Two flat battery cells lie through a robot's pelvis and stick out 12 mm at front and rear. Design one cap that guards and stops them at either end.

Datum: the centre of the window in the 1.5 mm pelvis wall, and the wall's outer face.

- The window is 47 x 21 mm with 2 mm corners. The wall ends 12 mm below the centre. M3 threads lie 19 mm to each side, 15.5 mm up.
- The cells are 43 mm wide and 8.5 mm thick each, stacked about the centre. A 2 mm foam pad, squeezed to 1.5 mm, goes between them and the cap.
- At one end, each cell's two 3.2 mm leads leave sideways, 7 mm out from the wall, and its 1.4 mm thermistor lead 1.5 mm out: one cell to each side. Seen from outside, the upper cell's leave to the left, the lower cell's to the right.
- The rear cap carries a foam block of 43 x 17 mm. In a backward fall it spreads about 700 N over the cap, and the cells must not take that.

A helper changes the cells at the field. Two a year.

The cap is a deep cup with a flange, and at two a year printing in PA12 gives that shape without tools. Its open mouth lets the powder out.

The cup is 46.6 x 20.6 mm outside and reaches 1.5 mm into the window, which locates it. Inside, 44 x 18 mm leaves 0.5 mm round the cells. The depth of 13.5 mm holds their 12 mm and the squeezed pad.

A blow goes through the 1.3 mm side walls, 700 N on 156 mm² or 4.5 MPa, into the 3 mm flange and so to the pelvis. The flange runs along the sides and top only, as there is hardly any wall below. Two ears take the M3 screws.

The 3 mm end is the weak spot. The 1.3 mm walls are too thin to clamp its edges, so under the foam it can bend with up to about 23 MPa, and printed PA12 breaks at about 48 MPa. An end of 2 mm would reach about 51 MPa and could break. I would still drop-test the 3 mm end first.

Each side has a 4.5 mm slot for one cell's leads, open at the mouth, so the cap pulls off without unplugging them.

The model, in FreeCAD:

```python
"""Cell cap. Guards and stops the cells' ends. It is piloted in the pelvis's window, and its flange passes a blow on to the wall; z runs out of that wall."""

import math

import FreeCAD as App
import Part
from FreeCAD import Vector

CLEAR = {1.6: 1.8, 2: 2.2, 2.2: 2.4, 2.5: 2.7, 3: 3.2, 8: 8.4}


class LegServo:
    cheek = 1.5  # thickness of the fork's cheek


LEAD_IN = 0.3
WALL = LegServo.cheek
TUBE_W = 50
WINDOW_R = 3.5
PELVIS_TOP, PELVIS_H = 19, 40
CELL_W, CELL_L, CELL_T, CELL_R = 43, 74, 8.5, 2
CELL_PLAY, CELL_PAD = 2, 2
CAP_PLAY, CAP_FIT, CAP_END, CAP_FLANGE, CAP_FLANGE_T = 0.5, 0.2, 3, 2, 3  # caps over the cells' ends
CAP_SCREW_X, CAP_SCREW_Z, CAP_EAR_W = 19, 6.5, 8
CAP_SLOT = (4.5, 11)
END_PAD_SQUEEZED = 1.5


def patch(u0, u1, v0, v1, r):
    """A rectangle by its edges, with rounded corners."""
    k = r * (1 - math.sqrt(0.5))
    points = [
        Vector(u0 + r, v0), Vector(u1 - r, v0), Vector(u1 - k, v0 + k),
        Vector(u1, v0 + r), Vector(u1, v1 - r), Vector(u1 - k, v1 - k),
        Vector(u1 - r, v1), Vector(u0 + r, v1), Vector(u0 + k, v1 - k),
        Vector(u0, v1 - r), Vector(u0, v0 + r), Vector(u0 + k, v0 + k),
    ]
    edges = []
    for i in range(0, 12, 3):
        start, end, middle = points[i:i + 3]
        edges.append(Part.LineSegment(start, end).toShape())
        edges.append(Part.Arc(end, middle, points[(i + 3) % 12]).toShape())
    return Part.Face(Part.Wire(edges))


def at_x(x):
    """A placement for (y, z) sketches that extrudes toward +x."""
    return App.Placement(Vector(x, 0, 0), App.Rotation(Vector(1, 1, 1), 120))


PELVIS_BOTTOM = PELVIS_TOP - PELVIS_H
CELL_FLOOR = PELVIS_BOTTOM + WALL + CELL_PAD
CELL_WINDOW, CELL_Z = (CELL_W + 2 * CELL_PLAY, CELL_PAD + 2 * CELL_T + CELL_PLAY), CELL_FLOOR + CELL_T
CAP_DEPTH = (CELL_L - TUBE_W) / 2 + END_PAD_SQUEEZED
CAP_SCREWS = [(s * CAP_SCREW_X, CAP_SCREW_Z - CELL_Z) for s in (-1, 1)]

w, h = (size - 2 * CAP_FIT for size in CELL_WINDOW)
slot_w, slot_l = CAP_SLOT

part = patch(-w / 2, w / 2, -h / 2, h / 2, CELL_R).translated(Vector(0, 0, -WALL))
part = part.extrude(Vector(0, 0, WALL + CAP_DEPTH + CAP_END))
top = [e for e in part.Edges if abs(e.CenterOfMass.z - CAP_DEPTH - CAP_END) < 1e-4]
part = part.makeFillet(CAP_END / 2, top)  # leaves a flat for the foam
bottom = [e for e in part.Edges if abs(e.CenterOfMass.z + WALL) < 1e-4]
part = part.makeChamfer(LEAD_IN, bottom)

flange = patch(-w / 2 - CAP_FLANGE, w / 2 + CAP_FLANGE, -h / 2, h / 2 + CAP_FLANGE, CELL_R)
flange = flange.extrude(Vector(0, 0, CAP_FLANGE_T))
for x, y in CAP_SCREWS:
    ear = patch(x - CAP_EAR_W / 2, x + CAP_EAR_W / 2, 0, y + CAP_EAR_W / 2, WINDOW_R)
    flange = flange.fuse(ear.extrude(Vector(0, 0, CAP_FLANGE_T)))
for x, y in CAP_SCREWS:
    flange = flange.cut(Part.makeCylinder((CLEAR[3] + CAP_FIT) / 2, CAP_FLANGE_T + 2, Vector(x, y, -1)))
part = part.fuse(flange.removeSplitter()).removeSplitter()

pocket_w, pocket_h = CELL_W + 2 * CAP_PLAY, 2 * (CELL_T + CAP_PLAY)
pocket = patch(-pocket_w / 2, pocket_w / 2, -pocket_h / 2, pocket_h / 2, CELL_R)
part = part.cut(pocket.translated(Vector(0, 0, -WALL)).extrude(Vector(0, 0, CAP_DEPTH + WALL)))

for s in (-1, 1):  # one cell's leads leave at each side
    slot = patch((s * CELL_T - slot_w) / 2, (s * CELL_T + slot_w) / 2, -slot_l, slot_l, CELL_R)
    slot = slot.transformed(at_x(min(0, -s * CELL_W)).toMatrix())
    part = part.cut(slot.extrude(Vector(CELL_W, 0, 0)))

result = part.removeSplitter()
Part.show(result)
```
